Inside a slotted copper contact cup, something must carry the closing force, because the cup's wall is too soft after its furnace run.

Datum: the cup's floor, positive toward the contact disc.

- The disc's back lies at 16 mm. The disc has a 10 mm bore, 5 mm long, and touches its partner over the middle 36 mm.
- The cup is 50 mm in the bore. Its floor has a 10 mm hole, of which the first 3 mm is free; the stem's spigot fills the rest.
- Force: 3.2 kN along the axis.
- The current, 1,250 A, should mostly take the cup's wall, not this piece.
- No gas may stay trapped over the stem's spigot.
- It works in vacuum and is joined near 800 °C.
- 12,000 a year.

The piece must be strong but a poor conductor. Stainless 304L has about forty times copper's resistivity, is non-magnetic and stays firm after the furnace. It is turned from bar in one chucking, so both seats run true, and nickel plated for the braze.

A spool shape answers both needs. Two flanges, 38 mm across and 4 mm thick, spread the force and back the whole 36 mm touching face. Between them the waist is only 22 mm, which narrows the path for current. Less the vent it has 360 mm²: 3,200 / 360 = 9 MPa.

A spigot 9.8 mm wide and 2 mm long at each end centres cup and disc; in the floor it stops 1 mm short of the stem. A 5 mm hole right through lets that pocket be pumped out through the disc's bore.

CAD program (OpenSCAD, mm):

```openscad
// Support. The origin is at its mid-length, 8 mm above the cup's floor; both ends are alike.

$fn = 96;

BRAZE = 0.2;  // play of a brazed spigot, on its diameter
EDGE = 0.5;  // usual chamfer
SPIGOT_D = 10;
CUP_DEPTH = 16;
SUPPORT_D = 38;
SUPPORT_WAIST = 22;
SUPPORT_FLANGE = 4;
SUPPORT_SPIGOT = 2;
VENT_D = 5;

eps = 0.01;

// centred cylinder, chamfered at both ends
module chamfered_cylinder(d, h, c) {
    hull() {
        cylinder(d = d - 2 * c, h = h, center = true);
        cylinder(d = d, h = h - 2 * c, center = true);
    }
}

module flange() {
    translate([0, 0, CUP_DEPTH / 2 - SUPPORT_FLANGE])
        cylinder(d = SUPPORT_D, h = SUPPORT_FLANGE);
}

module spool() {
    length = CUP_DEPTH + 2 * SUPPORT_SPIGOT;

    difference() {
        union() {
            chamfered_cylinder(SPIGOT_D - BRAZE, length, EDGE);
            cylinder(d = SUPPORT_WAIST, h = CUP_DEPTH, center = true);
            flange();
            mirror([0, 0, 1]) flange();
        }
        // lets the room over the stem's spigot be pumped out
        cylinder(d = VENT_D, h = length + 2 * eps, center = true);
    }
}

spool();
```
